- Holds the section of a drone's tailplane and backs up one of the elevator's hinges.
- Datum: the axis of the tail's carbon spar, 12 mm in diameter, which passes square through the rib.
- The tailplane's outside is symmetric here and starts 96 mm ahead. Half heights are 6.5, 9.1, 11.1, 11.9, 11.9, 10.7 and 8.7 mm at 9, 20, 36, 56, 80, 109 and 143 mm from the leading edge.
- The skins are ABS, 1.0 mm thick. A 0.9 mm strip lines them over the first 9 mm.
- An ABS web stands 39 mm aft.
- A servo lead, about 4 mm across, passes 22 mm ahead.
- The hinge's arm, 6 mm high, is glued to the rib's side from 20 to 39 mm aft and brings 10 N up or down from the hinge's axis, 50 mm aft.
- In the sun the skins move about 0.5 mm along the spar.
- 100 a year.

The rib is cemented to ABS skins that grow in the sun, so it is cut from ABS sheet and grows with them. It is a flat outline, which a router cuts without tools of its own; a laser would melt the edge and draw hydrogen cyanide from the ABS. A 2 mm cutter leaves a 1 mm radius in the corners of the nose's step, clear of the strip.

The outline lies 0.15 mm inside the skins for cement. Its nose is stepped back to let the lining strip pass, and its rear edge is straight to meet the web.

The spar's hole is 12.2 mm and stays unglued, so the rib can slide the half millimetre that the skins ask for. About 4 mm of rib remains above and below it. An 8 mm hole passes the lead.

The sheet is 2 mm thick, which gives the skins an edge to bond to and the hinge's arm a firm side. That bond is 19 x 6 mm, so 10 N is about 0.1 MPa of plain shear. The force acts 20.5 mm behind the bond's middle and twists it too, which makes about 0.6 MPa at the rear corners: still little for a glue. There are no lightening holes: the rib weighs under 5 g and is at most 22 mm high.

The model, in CadQuery:

```python
"""Inner tail rib, flat on z = 0. x counts from the aircraft's zero, so the spar's axis is at x = 1128, y = 0."""

import math
import cadquery as cq

SIDES = (1, -1)  # above and below the chord
BOND = 0.15  # bond line between a skin and what lies against it
STOUT_RIB = 2
THIN_RIB = 1
THIN = 0.9  # wall of the strip that lines the nose
NOSE_FLAT = 0.3  # along a nose strip's front: room for the skins' trimmed rims and a bead of glue
TAIL = [(0, 1008, 1255, 218), (485, 1078, 1255, 171)]  # x, leading edge, trailing edge, the chord to which the heights are scaled
TAIL_FOIL = ((0, 0), (1, 1.7), (4, 3.2), (9, 4.5), (16, 5.5), (25, 5.9), (36, 5.9), (49, 5.3), (64, 4.3), (81, 2.5), (100, 0.55))
TAIL_SKIN = 1.0
TAIL_LAP = 0.04
ELEVATOR_Y = 1178
TAIL_COVE = 10
TAIL_SPAR = (12, 10, 1010)
TAIL_SPAR_Y = 1128
TAIL_CABLE_Y = 1106
TAIL_RIB_X = (165, 310)


def foil_curve(foil):
    """One side of a section of chord 1, whose parameter is the root of the place along the chord."""
    ways = [cq.Vector(0, foil[1][1] / 10), cq.Vector(2, 2.1 * (foil[-1][1] - foil[-2][1]) / (foil[-1][0] - foil[-2][0]))]
    return cq.Edge.makeSpline([cq.Vector(s / 100, h / 100) for s, h in foil], tangents=ways, parameters=[math.sqrt(s / 100) for s, _ in foil], scale=False)


TAIL_CURVE = foil_curve(TAIL_FOIL)


def foil_point(front, back, deep, side, share, inset=0.0):
    """(x, y) on one side of a section at a share of its chord, set in by inset. Its heights are those of a chord of deep."""
    at, ahead, behind = (TAIL_CURVE.positionAt(min(max(math.sqrt(share) + d, 0), 1), mode="parameter") for d in (0, 1e-6, -1e-6))
    way = cq.Vector((ahead.x - behind.x) * (back - front), (ahead.y - behind.y) * deep).normalized()
    return front + at.x * (back - front) + way.y * inset, side * (at.y * deep - way.x * inset) if share else 0


def foil_plate(station, inset, last, thick, shift=0.0):
    """A section up to a share of its chord, as a plate with x aft."""
    above, below = ([foil_point(*station, side, last * (k / 16) ** 2, inset) for k in range(17)] for side in SIDES)
    points = above[::-1] + below[1:]
    return cq.Workplane("XY", origin=(shift, 0, 0)).spline(points, parameters=list(range(len(points)))).close().extrude(thick)


def tail_station(x):
    """Leading edge, trailing edge and height chord at x, in a straight line between the rows of TAIL."""
    a, b = TAIL
    return [u + (v - u) * (x - a[0]) / (b[0] - a[0]) for u, v in zip(a[1:], b[1:])]


def rib(station, inset, lap, last, holes, thick=STOUT_RIB):
    """A flat rib, with x aft and y up, stepped for the nose strip, with holes (diameter, place)."""
    core = foil_plate(station, inset + THIN + BOND, 2 * lap, thick, NOSE_FLAT - BOND)
    nose = foil_plate(station, 0, 1.2 * lap, thick).cut(core)
    plate = foil_plate(station, inset, last, thick).cut(nose)
    for d, at in holes:
        plate = plate.cut(cq.Workplane("XY").moveTo(*at).circle(d / 2).extrude(thick))
    return plate


TAIL_WEB_Y = ELEVATOR_Y - TAIL_COVE - THIN_RIB

station = tail_station(TAIL_RIB_X[0] + STOUT_RIB)
last = (TAIL_WEB_Y - station[0]) / (station[1] - station[0])
result = rib(station, TAIL_SKIN + BOND, TAIL_LAP, last, [(TAIL_SPAR[0] + 0.2, (TAIL_SPAR_Y, 0)), (8, (TAIL_CABLE_Y, 0))])
```
